Small bulkhead inside a drone's boom, under the wing. It keeps the thin shells in shape and backs the flat deck on which the wing rests.

- Datum: axis of the boom's carbon tube, 30 mm across, which runs through.
- Deck: 0.9 mm thick, its top 28 mm above the axis.
- Shell: inside about 54 mm wide, down to 34 mm below the axis, with a tape 0.4 thick over the seam on each flank. Above the seam the flanks flare out toward the wing, and stand about 66 mm apart inside, under the deck.
- Behind it stands a metal saddle that takes the wing screw and its clamping load.
- Leads pass above the tube: one of 5.5 mm on each side, at 10.5 out and 21 up, and one of 4.5 mm on one side, at 15.5 out and 15.3 up.
- Load: air and handling only.
- 300 pieces a year.

The saddle takes the screw's load, so this piece only needs stiffness and edges that glue well. Laser-cut 3 mm birch plywood gives both, and varnish keeps out damp.

Below the axis the outline follows the shell's inside but is narrowed to about 51 mm, so that it slides between the seam tapes. Above the axis it draws in and doesn't touch the flared flanks: it holds the shell there by the deck alone, over the middle 34 mm of its 66. Its flat top lies 26.95 mm above the axis, one glue line of 0.15 mm under the deck.

A hole of 30.3 mm centres it on the tube. The leads sit close together in an arc, so one slanted slot on each side takes them all. It is 6.8 mm wide at its top and 6 mm at its foot. At least 3 mm of wood remains between slot and tube, and about 2.5 mm under the deck. An 8 mm hole lies below the tube.

The part in build123d (millimetres):

```python
"""Saddle former, drawn flat: x runs across the boom, y up from the tube's axis, z forward.

Comments on stations, sections and leads use the aircraft's axes: x forward, y across, z up.
"""

import functools
import math
from bisect import bisect
from itertools import accumulate
from build123d import *

SKIN, TAIL_SKIN, POD_WALL, HATCH_WALL, BOOM_WALL, FAIRING_WALL = 0.7, 0.8, 1, 1, 0.8, 0.9
TAPE = (20, 0.4)  # glass tape inside the seams of pod and booms; cured on the lower half, it is the lip that locates the upper one
BOND = 0.15  # glue line between a skin and what it is bonded to
TAIL_ROOM = TAIL_SKIN + 0.2  # skin and glue line
FRAME_PLY = 3
WING_Z = 218
ROOT_CHORD = 322
PANEL_LENGTH = 1412
TIP_CHORD = 150
TIP_SWEEP = 58
EDGE = 1.6
WING_SCREW_X = (-92, -226)
AILERON_U, AILERON = (608, 1173), dict(length=565, nose=(7.7, 5.7), chord=(62, 44), lip=5.5)
RUDDER_V, RUDDER = 70, dict(length=662, nose=(5.15, 5.15), chord=(60, 60), lip=4.3)
PUSHROD = 56
SERVO_T = 15
SERVO_MID = (-9.5, 28.5)
BOOM_Z = 190
BOOM_JOINT = 24
BOOM_END = -1125
BOOM_SECTION, BOOM_WAIST = (28, 35, 35, 2.4, 2.4), (28, 30, 35, 2.8, 2.4)  # the crown falls to the level of the wing's trailing edge
FRONT_BOOM = [(BOOM_JOINT - 50, *BOOM_SECTION), (478, *BOOM_SECTION), (490, *BOOM_SECTION), (510, 26, 32, 32, 2.3, 2.3), (527, 20, 24, 24, 2.1, 2.1),
              (538, 12, 14, 14, 2, 2), (543, 3, 3.5, 3.5, 2, 2)]
REAR_BOOM = [(BOOM_END - 100, 17, 17, 17, 2, 2), (BOOM_END, 17, 17, 17, 2, 2), (-1050, 17.5, 17.5, 17.5, 2, 2), (-980, 20, 22, 22, 2.1, 2.1), (-860, 25.5, 31, 31, 2.3, 2.3), (-760, *BOOM_SECTION),
             (-620, *BOOM_SECTION), (-400, *BOOM_WAIST), (-300, *BOOM_WAIST), (-240, *BOOM_SECTION), (BOOM_JOINT + 150, *BOOM_SECTION)]
FAIRING = [(-370, 30, 2.8, 0), (-336, 30, 2.8, 0), (-316, 33, 3.2, 5), (-290, 40, 3.8, 13), (-250, 44, 4, 17), (-70, 44, 4, 17), (-32, 44, 3.6, 14), (-9, 40, 2.9, 6), (10, 35, 2.4, 0), (44, 35, 2.4, 0)]
FLARE = (37, 13)
TUBE_SEAT = 30.3
LANES = ((10.5, 21), (15.5, 15.3), (19.5, 10.5))  # where leads pass beside the tube, in y and z
SADDLE = (36, 14, 12)  # takes a wing screw to the tube: ring, neck, thickness
TAIL_X, TAIL_CHORD, TAIL_ANGLE, TAIL_HALF, TAIL_NOSE, TAIL_EDGE = -1140, 204, 37.3, 10, 52, 0.85
CREASE_Z = 116
CREASE_PITCH = 1.2
POD = [(-564, 44, 172, 84, 2, 2, 0, 0.03), (-500, 78, 198, 52, 2.2, 2.5, 3, 0.06), (-440, 101, 216, 31, 2.6, 3.2, 6, 0.09), (-380, 115, 233, 17, 3, 4, 7, 0.1),
       (-320, 124, 250, 9, 3.2, 4.5, 8, 0.1), (-200, 132, 262, 6, 3.2, 4.5, 8, 0.1), (0, 137, 260, 6, 3.2, 4.5, 8, 0.1), (120, 140, 259, 6, 3, 4.5, 8, 0.1),
       (250, 143, 266, 6, 2.7, 4.5, 8, 0.1), (350, 143, 265, 8, 2.5, 4.4, 8, 0.1), (450, 138, 252, 17, 2.4, 4, 8, 0.1), (550, 121, 223, 31, 2.3, 3.5, 8, 0.12),
       (620, 95, 186, 45, 2.2, 3, 6, 0.15), (675, 58, 146, 62, 2.1, 2.5, 3, 0.18), (703, 28, 120, 83, 2, 2, 1, 0.18), (714, 6, 106, 96, 2, 2, 0, 0.1)]


def sin(a):
    return math.sin(math.radians(a))


def cos(a):
    return math.cos(math.radians(a))


def tan(a):
    return math.tan(math.radians(a))


def corners(size, middle=(0, 0)):
    return [(middle[0] + i * size[0] / 2, middle[1] + j * size[1] / 2) for i in (-1, 1) for j in (-1, 1)]


def outline(points, radius=0):
    """A flat face through corner points, with its corners rounded."""
    face = Face(Wire.make_polygon([Vector(p) for p in points]))
    face = face if face.normal_at().Z > 0 else -face
    return face.fillet_2d(radius, face.vertices()) if radius else face


def panel(size, middle=(0, 0), radius=0):
    a, b, c, d = corners(size, middle)
    return outline([a, c, d, b], radius)


def disc(d):
    return Face(Wire.make_circle(d / 2))


def window(a, ra, b, rb):
    """A slot between two circles of different size."""
    a, b = Vector(a), Vector(b)
    way = (b - a).normalized()
    lean = (ra - rb) / (b - a).length
    p, q = (way * lean + Vector(-way.Y, way.X) * (k * math.sqrt(1 - lean * lean)) for k in (-1, 1))
    return Face(Wire([Edge.make_line(a + p * ra, b + p * rb), Edge.make_three_point_arc(b + p * rb, b + way * rb, b + q * rb),
                      Edge.make_line(b + q * rb, a + q * ra), Edge.make_three_point_arc(a + q * ra, a - way * ra, a + p * ra)]))


def place(origin, x_dir, z_dir):
    z_dir = Vector(z_dir).normalized()
    return Location(Plane(Vector(origin), x_dir=Vector(x_dir) - z_dir * z_dir.dot(Vector(x_dir)), z_dir=z_dir))


def chord_at(u):
    return ROOT_CHORD + (TIP_CHORD - ROOT_CHORD) * u / PANEL_LENGTH


def nose_at(u):
    return -TIP_SWEEP * u / PANEL_LENGTH


_reach = Vector((TAIL_CHORD - TAIL_NOSE) / TAIL_NOSE, TAIL_EDGE / TAIL_HALF)
TAIL_RUNOUT = math.degrees(math.asin(1 / _reach.length) - math.atan2(_reach.Y, _reach.X))  # where the flat leaves the ellipse
TAIL_WEDGE = math.degrees(math.atan(TAIL_HALF / TAIL_NOSE * tan(TAIL_RUNOUT)))


def crease(x):
    return CREASE_Z - x * tan(CREASE_PITCH)


def half_rows(body, side):
    """Rows of x, half width, height, fullness, ridge, lean and flare, for the half above (1) or below (-1) the parting."""
    if body == "pod":
        return [(x, half, abs((top if side > 0 else bottom) - crease(x)), up if side > 0 else low, ridge, lean * (1 if side > 0 else 2), 0)
                for x, half, top, bottom, up, low, ridge, lean in POD]
    if body == "fairing":
        return [(x, BOOM_SECTION[0], top, up, 0, 0.03, flare) for x, top, up, flare in FAIRING]
    return [(x, half, top if side > 0 else bottom, up if side > 0 else low, 0, 0.03, 0) for x, half, top, bottom, up, low in (FRONT_BOOM if body == "front" else REAR_BOOM)]


@functools.cache
def faired(body, side, wall=0):
    """The rows at 800 steps along curves that never overshoot them, moved in by the wall."""
    rows = half_rows(body, side)
    steps = [math.hypot(b[0] - a[0], 3 * max(abs(b[1] - a[1]), abs(b[2] - a[2]))) for a, b in zip(rows, rows[1:])]
    rates = [[(v - u) / h for u, v in zip(a, b)] for a, b, h in zip(rows, rows[1:], steps)]
    slopes = [rates[0], *([2 * p * q / (p + q) if p * q > 0 else 0 for p, q in zip(a, b)] for a, b in zip(rates, rates[1:])), rates[-1]]
    run, fine = [0, *accumulate(steps)], []
    for i in range(801):
        k = min(bisect(run, run[-1] * i / 800), len(steps)) - 1
        t, h = (run[-1] * i / 800 - run[k]) / steps[k], steps[k]
        fine.append([(1 + 2 * t) * (1 - t) ** 2 * a + t * (1 - t) ** 2 * h * p + t * t * (3 - 2 * t) * b + t * t * (t - 1) * h * q
                     for a, b, p, q in zip(rows[k], rows[k + 1], slopes[k], slopes[k + 1])])
    moved = []
    for i, row in enumerate(fine):
        a, b = fine[max(i - 1, 0)], fine[min(i + 1, 800)]
        wide, high = ((b[j] - a[j]) / (b[0] - a[0]) for j in (1, 2))
        mean = (wide + high) / 2
        shift = wall * mean / math.hypot(1, mean)
        moved.append((row[0] + shift, row[1] + wide * shift - wall * math.hypot(1, wide), row[2] + high * shift - wall * math.hypot(1, high), *row[3:6], row[6] * (1 - wall / 6)))
    return moved


def row_at(body, side, x, wall=0):
    rows = faired(body, side, wall)
    k = min(max(bisect([r[0] for r in rows], x), 1), len(rows) - 1)
    return tuple(a + (b - a) * (x - rows[k - 1][0]) / (rows[k][0] - rows[k - 1][0]) for a, b in zip(rows[k - 1], rows[k]))


def flank(row, rise):
    """Half the width of a section, so far from its parting."""
    _, half, high, n, ridge, lean, flare = row
    return (half - ridge - lean * rise + ridge * math.exp(-rise / 12) + flare * math.exp(-((rise - FLARE[0]) / FLARE[1]) ** 2)) * max(1 - (rise / high) ** n, 0) ** (1 / n)


def arch(row, side, mid, foot=0):
    """One half of a section, from +y over the crown to -y, drawn in y and z; its feet stand foot off the parting."""
    fine = [Vector(flank(row, h), h) for h in (row[2] * sin(0.3 * k) ** (2 / row[3]) for k in range(301))]
    run = [0, *accumulate((b - a).length for a, b in zip(fine, fine[1:]))]
    shares, points = (0, 0.03, 0.07, 0.12, 0.19, 0.28, 0.38, 0.48, 0.58, 0.68, 0.78, 0.89), []
    for share in shares:
        k = bisect(run, share * run[-1])
        points.append(fine[k - 1] + (fine[k] - fine[k - 1]) * ((share * run[-1] - run[k - 1]) / (run[k] - run[k - 1])))
    points[0] += (fine[1] - fine[0]) * (foot / fine[1].Y)
    points = [(p.X, p.Y) for p in points] + [(0, row[2])] + [(-p.X, p.Y) for p in points[::-1]]
    return Edge.make_spline([Vector(y, mid + side * h) for y, h in points], parameters=[*shares, 1, *(2 - s for s in shares[::-1])])


def room_section(body, x, wall):
    """The whole section inside both half shells, less the glue line and the ridge's tip, drawn in y and z."""
    rows = [row_at(body, side, x, wall + BOND) for side in (1, -1)]
    half, ridge = min(r[1] - r[4] for r in rows), max(min(r[4] for r in rows) - 0.8, 0)
    return Face(Wire([arch((x, half + ridge, r[2], r[3], ridge, *r[5:]), side, crease(x) * (body == "pod")) for r, side in zip(rows, (1, -1))]))


def tape_face(body, x, rise, wall):
    """How far out the inside of a shell lies, less the glue line, at a height above or below its parting."""
    row = row_at(body, 1 if rise > 0 else -1, x, wall + BOND)
    slope = flank(row, abs(rise)) - flank(row, abs(rise) + 1)
    return flank(row, abs(rise)) - (1.5 * wall * (math.hypot(1, slope) - 1) if body == "pod" else 0)


_ends = [Vector(nose_at(u) - chord_at(u) + chord, u, nose) for u, chord, nose in zip(AILERON_U, AILERON["chord"], AILERON["nose"])]
_along = (_ends[1] - _ends[0]).normalized()
AILERON["base"] = place(_ends[0], _along.cross(Vector(0, 0, 1)), _along.cross(Vector(0, 0, 1)).cross(_along))  # y along the hinge, x along the lower face
AILERON["hinge"] = AILERON["base"] * Rot(0, -math.degrees(math.atan2(AILERON["nose"][0] - EDGE / 2, AILERON["chord"][0])), 0)
RUDDER["hinge"] = Pos(RUDDER["chord"][0] - TAIL_CHORD, RUDDER_V, 0)
RUDDER["base"] = RUDDER["hinge"] * Rot(0, TAIL_WEDGE, 0)
AILERON["cove"], RUDDER["cove"] = AILERON["base"], RUDDER["hinge"]  # square to the closing web
for _sizes, _room, _under in ((AILERON, SKIN + BOND, AILERON["nose"][0] - 0.1), (RUDDER, TAIL_ROOM, (TAIL_EDGE + RUDDER["chord"][0] * tan(TAIL_WEDGE)) * cos(TAIL_WEDGE))):
    _lift = SERVO_T / 2 + _room - _under
    _sizes["servo"] = _sizes["base"] * Pos(math.sqrt(PUSHROD ** 2 - _lift ** 2), 0, _lift)
    _sizes["bay"] = _sizes["servo"] * Pos(*SERVO_MID, -SERVO_T / 2)  # the underside of the servo's frame
    _sizes["web"] = _sizes["nose"][0] + 1.5  # the closing web's back, ahead of the hinge


def lanes():
    return [window((s * LANES[0][0], LANES[0][1]), 3.4, (s * LANES[2][0], LANES[2][1]), 3) for s in (1, -1)]


def bulkhead(body="front", x=200):
    """A boom's section between its tapes, drawn in y and z."""
    return room_section(body, x, BOOM_WALL) & panel((2 * (tape_face(body, x, -TAPE[0] / 2, BOOM_WALL) - TAPE[1] - 0.2), 100))


SADDLE_FORMER_X = [x + s * (SADDLE[2] / 2 + FRAME_PLY / 2 + BOND) for x, s in zip(WING_SCREW_X, (1, -1))]
x = SADDLE_FORMER_X[0]

deck = WING_Z - BOOM_Z - FAIRING_WALL - BOND
with BuildPart() as former:
    with BuildSketch() as plate:
        add(bulkhead("rear", x))
        add([panel((80, 40), (0, deck + 20)), disc(TUBE_SEAT), *lanes(), Pos(0, -25) * disc(8)], mode=Mode.SUBTRACT)
        fillet(plate.vertices().group_by(Axis.Y)[-1], 3)
    extrude(amount=FRAME_PLY)

result = former.part
```
